Technicians take this side panel off a benchtop machine's cabinet to reach the vacuum valve and gauge. Sizes in mm: x leftward from the cabinet's middle, y back from its front face, z up from the bench.

- It closes the left side from y 18 to 592, within x 230 and z 731.
- The front and rear panels have side flanges with outer faces at x 228.3.
- A loose top cover, upper face z 729.5, must be held down by it.
- The cabinet's floor has its underside at z 19.
- Three hooks, spot-welded inside its front edge at z 115, 350 and 650, catch behind the front panel's side flange and hold it. It slides 25 back, then comes off sideways.
- At the rear, M4 nuts wait at y 581: two in the side at z 60 and 170, one in the top at x 216.
- There is 120 V mains wiring inside, and the screws in these nuts must earth the cover.
- Its inner face, x 228.5, presses a safety switch's roller at y 547, z 383, with 1.6 N.
- Indoor use; 150 a year.

One person should be able to slide this cover off, so it is light: 1.5 mm 5052 aluminium, about 1.7 kg (753 x 574 x 1.5 mm at 2.68 g/cm³). It is laser cut and folded, the hooks are spot-welded on, and then it is powder coated. A seat 10 mm across is masked round each screw hole on the outside, so that the screw heads bear on bare metal and earth the cover.

The section is an open C with two short flanges, which a press brake reaches easily. The upper one, 22 mm wide, laps the top cover and holds it down. The lower one turns 16 mm in under the cabinet's floor and clears it by 1.5 mm. Both stiffen the upper and lower edges of a wall 715 mm high.

The hooks hold the front, so all three screw holes are at the rear. The two in the side are upright slots, 4.5 x 6.5 mm. The lap can then settle on the top cover before the screws are tightened. The lap's own hole is 5 mm.

The wall is plain where it meets the switch. Its inner face stands 0.2 mm off the panels' flanges, which leaves room for paint.

The model, in build123d:

```python
"""Left cover. Here x runs rightward from the cabinet's middle, so the cover lies at negative x."""

from build123d import *

X, Y, Z = Vector(1, 0, 0), Vector(0, 1, 0), Vector(0, 0, 1)
ADD, CUT = Mode.ADD, Mode.SUBTRACT
STANDING = (Align.CENTER, Align.CENTER, Align.MIN)
WIDE_HOLE = {4: 5}
CAB_W, CAB_D, PAN_TOP = 460, 610, 728
SKIN = 1.5
REVEAL = 18
COVER_LOW = 16
COVER_LIP = 16
COVER_LAP = 22
LAP_SCREW_X = 216
COVER_SCREW_Y = 581
COVER_SCREW_ZS = (60, 170)
COVER_SLOT = (4.5, 6.5)


def at(point, way=Z, across=None):
    """A place whose z lies along way, and whose x along across."""
    return Location(Plane(origin=point, x_dir=across or (Y if abs(way.X) > 0.9 else X), z_dir=way))


def rods(d, places, way, length, mode=ADD):
    with Locations(*(at(p, way) for p in places)):
        Cylinder(d / 2, length, align=STANDING, mode=mode)


def holes(d, places, way, depth):
    rods(d, places, way, depth, CUT)


def pads(w, h, r, places, way, length, mode=ADD):
    """Round-cornered prisms, w along x (along y where way is x)."""
    with BuildSketch(*(Plane(at(p, way)) for p in places)) as outline:
        if 2 * r >= min(w, h):
            SlotOverall(max(w, h), min(w, h), rotation=90 * (h > w))
        else:
            RectangleRounded(w, h, r)
    extrude(outline.sketch, length, dir=way, mode=mode)


def slots(size, places, way, depth):
    pads(*size, min(size) / 2, places, way, depth, CUT)


def folded(middle, t, ys, inside=None):
    """Sheet folded along y; middle is the line (x, z) through the middle of its thickness, and inside the bend radius if that isn't t."""
    with BuildSketch(Plane.XZ.offset(-ys[0])) as section:
        with BuildLine():
            FilletPolyline(*middle, radius=(inside or t) + t / 2)
        trace(line_width=t)
    extrude(section.sketch, ys[1] - ys[0], dir=Y)


def make_right_cover():  # one fold from side to side would strike the brake's ram, so the sides lap the top
    x, low, top = (CAB_W - SKIN) / 2, COVER_LOW + SKIN / 2, PAN_TOP + 1.5 * SKIN
    with BuildPart() as cover:
        folded([(CAB_W / 2 - COVER_LAP, top), (x, top), (x, low), (CAB_W / 2 - COVER_LIP, low)], SKIN, (REVEAL, CAB_D - REVEAL))
        slots(COVER_SLOT, [(CAB_W / 2, COVER_SCREW_Y, z) for z in COVER_SCREW_ZS], -X, SKIN)
        holes(WIDE_HOLE[4], [(LAP_SCREW_X, COVER_SCREW_Y, PAN_TOP + SKIN)], Z, SKIN)
    return cover.part


with BuildPart() as cover:
    mirror(make_right_cover(), Plane.YZ)

result = cover.part
```
